Water enters a pool cleaner through this piece, which also joins the foot to the hull. Heights are from the floor at the foot's vertical axis. A drive axis leans 45° toward +x from height 40.

- A soft foot pad stretches on from below. Its bore is 77 mm from height 12 to 14.75 and 73.4 mm above that, up to 18.5. It pulls down with 40 N.
- A flanged bush, 44.1 mm across and 4.5 mm long below its flange, sits square to the drive axis, flange face 12.5 mm along it.
- A 65 mm tube stands on that flange. Its two side catches, 13 mm wide and centred 2 mm above the axis, hook 10 mm along it, reach 33.5 mm out and spring in to 28.4 mm.
- A 6 mm sleeve at x = -32, height 87, between faces 3 mm apart, ties it to the hull.
- Pass 4.5 m³/h, and keep that water apart from the flooded hull.
- Clear a turning disc whose pleats stand 15 mm high.
- Chlorinated water, sun; 30,000 a year.

I mould it in ASA, as a low dome 2.5 mm thick with its edge at 27 mm or higher, 12 mm above the tops of the pleats.

The water's mouth is a 71 mm bore under a roof that slopes at 45°. The roof is 2.5 mm thick, seats the bush in a 44.3 mm hole and keeps nearly all of the water apart from the hull. Two slots in it take the tube's catches, which hook under its lower face. The slots run vertically, so they come out with the straight pull.

Below, the spigot carries a 78 mm bead with a square upper shoulder above which the seat is 74.4 mm. The pad hooks behind that 1.8 mm step; a rounded bead would help it to roll off. The seat needs slides in the tool.

A lug reaches up to the hull's sleeve. It is only 2.85 mm thick there, so a gusset runs back from it to the mouth's flat top, at height 73. Its 6.2 mm hole lies across the pull and needs a slide too.

The part in CadQuery (millimetres):

```python
"""Skirt. The dome under the shells. In it lies the mouth, whose roof seats the thrust bush and takes the body tube's catches."""

import math
import cadquery as cq

LEAN, AXIS_Z = 45, 40
WALL, PLAY = 2.5, 0.25
EAR_R = 6.5
EAR_T = 3
LOW_SCREW = (-32, 87)
EAR_HOLE = 6.2
SKIRT = [(27, -12, 89, 74), (35, -12, 87, 72), (42, -11, 82, 66), (46, -9, 73, 56), (48, -8, 58, 41)]  # height, centre x, half length, half width
RIM_RISE_X, RIM_RISE = 15, 6  # the rim climbs toward the back from here, in degrees
SPIGOT_R, SPIGOT_Z, BEAD = 38, 12, 1  # carries the foot pad
BEAD_TOP, PAD_SEAT_R = SPIGOT_Z + 2.5, 37.2  # the pad hooks behind the bead's square shoulder, against the disc's suction
HOOD_Z, HOOD_BEVEL, ROOF_AT = 73, 7, 10  # closes the mouth off from the shells
ROOF_TOP, LUG_HEEL = ROOF_AT + WALL, 11  # the lug's gusset runs back so far from its screw
HATCH = (14, 45, 40)  # centre x, half length and half width of the opening for the tube
BUSH_WALL = 2
TUBE_R = 32.5
TUBE_BORE_R = 30.7
CATCH_W = 13
CATCH_UP = 2
CATCH_BARB = 1
END_PLAY = 0.1
NOSE_R = 19.8
BUSH_SEAT_R = NOSE_R + PLAY + BUSH_WALL + END_PLAY  # in the skirt's roof
PAD_H = 18.5
ALONG = (math.cos(math.radians(LEAN)), 0, math.sin(math.radians(LEAN)))
DRIVE = cq.Plane(origin=(0, 0, AXIS_Z), xDir=(0, 1, 0), normal=ALONG)
RIM_PLANE = cq.Plane(cq.Location((RIM_RISE_X, 0, SKIRT[0][0]), (0, 1, 0), -RIM_RISE))


def station(s):
    return cq.Location(DRIVE) * cq.Location((0, 0, s))


def slope(degrees):
    return math.tan(math.radians(degrees))


def polar(r, degrees):
    return r * math.cos(math.radians(degrees)), r * math.sin(math.radians(degrees))


def beyond(plane, offset=0):
    """A block that fills the space on the far side of a plane."""
    return cq.Workplane(plane).workplane(offset=offset).rect(400, 400).extrude(200)


def revolved(*points):
    """A closed section of straight lines, as (radius, z), revolved about the z axis."""
    return cq.Workplane("XZ").polyline(points).close().revolve(360, (0, 0, 0), (0, 1, 0))


def oval_section(x, z, a, b):
    """An oval of half axes a and b, as a closed spline that starts at +x."""
    unit = [polar(1, k * 22.5) for k in range(16)]
    points = [cq.Vector(x + a * u, b * v, z) for u, v in unit]
    return cq.Wire.assembleEdges([cq.Edge.makeSpline(points, periodic=True, parameters=list(range(17)))])


def dome(inset=0.0):
    """The skirt's outer body, or with an inset the room under it."""
    rows = []
    for k, (z, x, a, b) in enumerate(SKIRT):
        inward, down = polar(inset, 90 * k / (len(SKIRT) - 1))
        rows.append((x, z - down - (inset > 0 and k == 0), a - inward, b - inward))
    return cq.Workplane(obj=cq.Solid.makeLoft([oval_section(*row) for row in rows]))


def mouth_room():
    """The water's room above the foot, under its sloping roof."""
    bore, ceiling = SPIGOT_R - 2.2, HOOD_Z - WALL
    room = revolved((0, 0), (bore, 0), (bore - 0.65, HOOD_Z - HOOD_BEVEL - 0.7), (bore - 3.4, ceiling), (0, ceiling))
    return room.cut(beyond(DRIVE, ROOF_AT))


def catch_slots():
    """Two slots in the roof of the mouth, with room for the body tube's catches to spring inward."""
    top = (station(ROOF_AT) * cq.Location((0, CATCH_UP + CATCH_W / 2, 0))).toTuple()[0]
    bottom = (station(ROOF_TOP) * cq.Location((0, CATCH_UP - CATCH_W / 2, 0))).toTuple()[0]
    return (
        cq.Workplane("XY")
        .pushPoints([(top[0] - END_PLAY, catch_room()), (top[0] - END_PLAY, -TUBE_R)])
        .rect(bottom[0] - top[0] + 2 * END_PLAY, TUBE_R - catch_room(), centered=False)
        .extrude(HOOD_Z)
        .intersect(beyond(DRIVE, ROOF_AT - 0.5))
    )


def catch_room():
    """How near a catch comes to the axis while it springs in."""
    return math.sqrt(TUBE_BORE_R**2 - (CATCH_UP + CATCH_W / 2) ** 2) - CATCH_BARB - END_PLAY


def hatch():
    """The opening in the skirt's top, behind the roof of the mouth."""
    x, a, b = HATCH
    grow = HOOD_Z * slope(1)
    return (
        cq.Workplane("XY", origin=(x, 0, 0))
        .ellipse(a, b)
        .workplane(offset=HOOD_Z)
        .ellipse(a + grow, b + grow)
        .loft()
        .intersect(beyond(DRIVE, ROOF_TOP))
    )


top, (x, z) = SKIRT[-1][0], LOW_SCREW
mouth = revolved(
    (0, SPIGOT_Z), (SPIGOT_R, SPIGOT_Z), (SPIGOT_R + BEAD, SPIGOT_Z + 1.5), (SPIGOT_R + BEAD, BEAD_TOP),
    (PAD_SEAT_R, BEAD_TOP + 0.06), (PAD_SEAT_R, PAD_H), (SPIGOT_R + BEAD, PAD_H + 0.3), (SPIGOT_R + BEAD + 0.35, top - 1.5),
    (SPIGOT_R + 0.35, top - 1), (SPIGOT_R - 0.1, HOOD_Z - HOOD_BEVEL), (SPIGOT_R - 4, HOOD_Z), (0, HOOD_Z),
).cut(beyond(DRIVE, ROOF_TOP))

# a gusset from the mouth's flat top up to the hull's sleeve
rise = z - top + 1
foot, tip = (EAR_T - 0.15) / 2 + rise * slope(0.6), (EAR_T - 0.15) / 2 - rise * slope(0.6)
wedge = (
    cq.Workplane("YZ")
    .polyline([(-foot, z - rise), (foot, z - rise), (tip, z + rise), (-tip, z + rise)])
    .close()
    .extrude(SPIGOT_R + EAR_R, both=True)
)
lug = (
    cq.Workplane("XZ")
    .polyline([(x - EAR_R - 1, top - 1), (x + LUG_HEEL, top - 1), (x + LUG_HEEL, HOOD_Z - 1), (x + EAR_R, z), (x - EAR_R, z)])
    .close()
    .extrude(EAR_T, both=True)
    .moveTo(x, z)
    .circle(EAR_R)
    .extrude(EAR_T, both=True)
    .moveTo(x, z)
    .circle(EAR_HOLE / 2)
    .extrude(EAR_T, both=True, combine="cut")
    .intersect(wedge)
)

bore = revolved((0, -WALL - 1), (BUSH_SEAT_R - 0.05, -WALL - 1), (BUSH_SEAT_R, -0.6), (BUSH_SEAT_R + 1.2, 0.6), (0, 0.6))
result = (
    dome()
    .cut(dome(WALL))
    .intersect(beyond(RIM_PLANE))
    .cut(hatch())
    .union(mouth)
    .union(lug)
    .cut(mouth_room())
    .cut(catch_slots())
    .cut(cq.Workplane(obj=bore.val().moved(station(ROOF_TOP))))
)
```
